This is the fixed inner part of a drone's folding arm, between the central hub and the fold. Distances are from the hub's centre along the arm.

- The hub's seat takes a 30 mm square section with 10 mm corner radii. The tube starts at 82.3 mm, against a foam seal.
- Two vertical steel sleeves, 7 mm in diameter, cross it at 98 and 121 mm.
- The hinge takes the same section up to 318 mm. Rivets of 3.2 mm enter all four flats at 279 and 304.5 mm, and 10 mm rubber plugs the top and bottom at 292 mm.
- A lead about 7.5 mm thick runs inside, past the sleeves.
- The rotor, at 702 mm, lifts up to 113 N. The fold's axis must stay upright.
- Wet grass, dust and farm chemicals.
- 30,000 a year.

The bending moment is highest in the hub, and the outer sleeve's hole weakens the tube there: 113 N × 581 mm = 66 N m. With a 2 mm wall the section keeps 1,106 mm³ at that hole, so the stress is 59 MPa. Aluminium 6061-T6 yields at about 276 MPa, which leaves room for knocks.

The wall also leaves 26 mm inside. Beside a 7 mm sleeve that is 9.5 mm, and the lead passes.

An extrusion gives the flats and the round corners for nothing more than a saw cut, 235.7 mm long. The flats stop the tube from turning, so the fold's axis stays upright. All holes are drilled in one jig, which keeps the hub's bolts in line with the hinge's rivets: 7.1 mm for the sleeves, 3.3 mm for the rivets and 10 mm for the plugs. Anodising protects the surface.

The model, in build123d:

```python
"""Inner tube."""

import math
from build123d import *

FOLD_R = 326
SOCKET_FLOOR = 81
ARM_BOLTS = (98, 121)
LIMITER_D = 7
GASKET_GAP = 1.3
INNER_AF, INNER_CORNER, INNER_WALL = 30, 10, 2
INNER_FROM, INNER_END = SOCKET_FLOOR + GASKET_GAP, -8  # from the hub's axis, and from the fold
SOCKET_AF = 36.6
RIVETS_AT, RIVET_HOLE, PLUG_AT, PLUG_HOLE = (-47, -21.5), 3.3, -34, 10


def tan(angle):
    return math.tan(math.radians(angle))


def rounds(points, d, start, end, draft=0, mode=Mode.ADD, plane=Plane.XY):
    """Round bosses, d across at start and narrowing toward end."""
    narrow = d / 2 - abs(end - start) * tan(draft)
    axes = [Plane(plane.from_local_coords((x, y, start)), z_dir=plane.z_dir * (end - start)) for x, y in points]
    add([Solid.make_cone(d / 2, narrow, abs(end - start), axis) if draft else Solid.make_cylinder(d / 2, abs(end - start), axis) for axis in axes], mode=mode)


def holes(points, d, start, end, draft=0, plane=Plane.XY):
    rounds(points, d, start, end, draft, Mode.SUBTRACT, plane)


def rivet_holes(station):
    """Cross holes for the eight rivets and the two plugs of a fold joint."""
    for plane in (Plane.XY, Plane.XZ):
        holes([(station + x, 0) for x in RIVETS_AT], RIVET_HOLE, -SOCKET_AF, SOCKET_AF, plane=plane)
    holes([(station + PLUG_AT, 0)], PLUG_HOLE, -SOCKET_AF, SOCKET_AF)


with BuildPart() as tube:
    with BuildSketch(Plane.YZ.offset(INNER_FROM)):
        RectangleRounded(INNER_AF, INNER_AF, INNER_CORNER)
        RectangleRounded(INNER_AF - 2 * INNER_WALL, INNER_AF - 2 * INNER_WALL, INNER_CORNER - INNER_WALL, mode=Mode.SUBTRACT)
    extrude(amount=FOLD_R + INNER_END - INNER_FROM)
    holes([(r, 0) for r in ARM_BOLTS], LIMITER_D + 0.1, -INNER_AF, INNER_AF)
    rivet_holes(FOLD_R)

result = tube.part
```
